To keep a gripper's flat cable taut, its return roller sits in a sliding, sprung holder: this part. Datum: the roller's axis, along Y; X points to the bracket that guides the holder.

- Roller: 22 mm in diameter, 9.2 mm long over its hubs and 7.5 mm over its rims, on a pressed-in 3 mm pin; its bore is 3.1 mm.
- The cable, 0.3 mm thick, leaves the roller at Z = ±10 toward +X. It must not climb over the rims when slack.
- Guides: two shoulder screws, 4 x 25 mm with 6 mm of M3 thread, along X at Y = ±4, Z = 0. Their shoulders seat at X = 29.
- Each carries a spring, 5.4 mm wide, between that seat and the bracket's face at X = 36.5.
- Travel: 2.5 mm either way; toward the bracket, the holder itself is the stop.
- Load: 4 N from the cable. It rides on a fast stage, so it should be light.
- 150 a year.

The forces are small, so fit and weight decide. The fork is milled from 6061 aluminium plate: a closed frame 8 mm high, which stays well between the two runs of cable.

Its window is 22.4 x 9.6 mm. The ends pass the rims at 0.2 mm, less than the cable's thickness, and so keep it in the groove. Along the axis the roller has 0.4 mm of play. Plain corners would spoil this: with a radius of 1.6 mm they would leave the rims' outer edges only 0.1 mm, and at the bracket's end, toward which the cable draws the roller by 0.05 mm, a rim would rub once the roller had slid 0.13 mm to one side. So each corner runs 0.8 mm further into the side wall, at the same radius; the ends are flat past the rims, and 2.2 mm of wall is left there. The walls are 3 mm thick, and the pin is pressed into a 2.98 mm bore through both sides.

Toward the bracket the frame runs on as a solid block to X = 34. That is 2.5 mm short of the bracket's face, so the block is the stop.

Two 6 mm bores, 5 mm deep, take the springs and let the screws' shoulders seat at X = 29, with 7 mm of thread below. Beside the bores only 0.8 mm of wall is left; it guides a spring and carries no load.

The model, in FreeCAD:

```python
"""Roller fork. A closed frame round the cable roller. It slides on two shoulder screws, whose springs keep 2 N in the cable.

Drawn in the stage's coordinates: the roller's axis lies at X = -159, Z = 136.5, and its middle at Y = 407.5."""

import math

import FreeCAD as App
import Part
from FreeCAD import Vector

RIGHT = Vector(1, 0, 0)
FRONT = Vector(0, 1, 0)
SIDES = (-1, 1)
PIN_D = 3
PRESS = 0.02
PITCH = {1.6: 0.35, 2: 0.4, 2.5: 0.45, 3: 0.5, 4: 0.7, 5: 0.8}  # ISO coarse threads
FLEX_Y = 407.5
FLEX_R = 10
ROLLER_X = -159
ROLLER_Z = 136.5
ROLLER_FLOAT = 2.5
ROLLER_FORK_HALF, ROLLER_FORK_T, ROLLER_FORK_WALL, ROLLER_KEEP = 7.8, 8, 3, 0.2  # its fork closes this near round the rims, and keeps the cable in the groove
ROLLER_BRACKET_X = -115
ROLLER_BRACKET_L = 15
ROLLER_GUIDE_L = 25
ROLLER_GUIDE_Y = 4


def block(xs, ys, zs):
    """A box between the given limits."""
    return Part.makeBox(xs[1] - xs[0], ys[1] - ys[0], zs[1] - zs[0], Vector(xs[0], ys[0], zs[0]))


def about(middle, half):
    return middle - half, middle + half


def bore(shape, points, way, d, start, end):
    """A hole at each point, between two depths under it. The holes open that way."""
    for point in points:
        shape = shape.cut(Part.makeCylinder(d / 2, end - start, point - way * start, way * -1))
    return shape


CABLE_ROLLER_D = 2 * FLEX_R + 2
ROLLER_FORK_END = ROLLER_BRACKET_X - ROLLER_BRACKET_L / 2 - ROLLER_FLOAT
ROLLER_SEAT_X = ROLLER_BRACKET_X + ROLLER_BRACKET_L / 2 + ROLLER_FLOAT - ROLLER_GUIDE_L
ROLLER_GUIDES = [Vector(ROLLER_SEAT_X, FLEX_Y + s * ROLLER_GUIDE_Y, ROLLER_Z) for s in SIDES]
ROLLER_AXLE = Vector(ROLLER_X, FLEX_Y, ROLLER_Z)

window = CABLE_ROLLER_D / 2 + ROLLER_KEEP
corner, relief = 1.6, 0.8  # the window's corners run this much further into the side walls, so that its ends are flat past the rims
fork = block((ROLLER_X - window - ROLLER_FORK_WALL, ROLLER_FORK_END), about(FLEX_Y, ROLLER_FORK_HALF), about(ROLLER_Z, ROLLER_FORK_T / 2))

side = ROLLER_FORK_HALF - ROLLER_FORK_WALL
corner_x = window - corner  # the middle of a corner's arc
corner_y = side + relief - corner
neck = corner_x - math.sqrt(corner**2 - (side - corner_y) ** 2)  # where the arc meets the side wall


def at(x, y):
    """A point of the window's outline, from the roller's middle."""
    return ROLLER_AXLE + Vector(x, y, -ROLLER_FORK_T)


outline = []
for s in SIDES:
    outline += [
        Part.LineSegment(at(s * window, -s * corner_y), at(s * window, s * corner_y)).toShape(),
        Part.Arc(at(s * window, s * corner_y), at(s * corner_x, s * (side + relief)), at(s * neck, s * side)).toShape(),
        Part.LineSegment(at(s * neck, s * side), at(-s * neck, s * side)).toShape(),
        Part.Arc(at(-s * neck, s * side), at(-s * corner_x, s * (side + relief)), at(-s * window, s * corner_y)).toShape(),
    ]
fork = fork.cut(Part.Face(Part.Wire(outline)).extrude(Vector(0, 0, 2 * ROLLER_FORK_T)))

fork = bore(fork, [ROLLER_AXLE], FRONT, PIN_D - PRESS, -ROLLER_FORK_HALF, ROLLER_FORK_HALF)
fork = bore(fork, ROLLER_GUIDES, RIGHT, 6, ROLLER_SEAT_X - ROLLER_FORK_END, 0)
fork = bore(fork, ROLLER_GUIDES, RIGHT, 3, 0, 7)
fork = bore(fork, ROLLER_GUIDES, RIGHT, 3 - PITCH[3], 0, 8)

result = fork
Part.show(result)
```
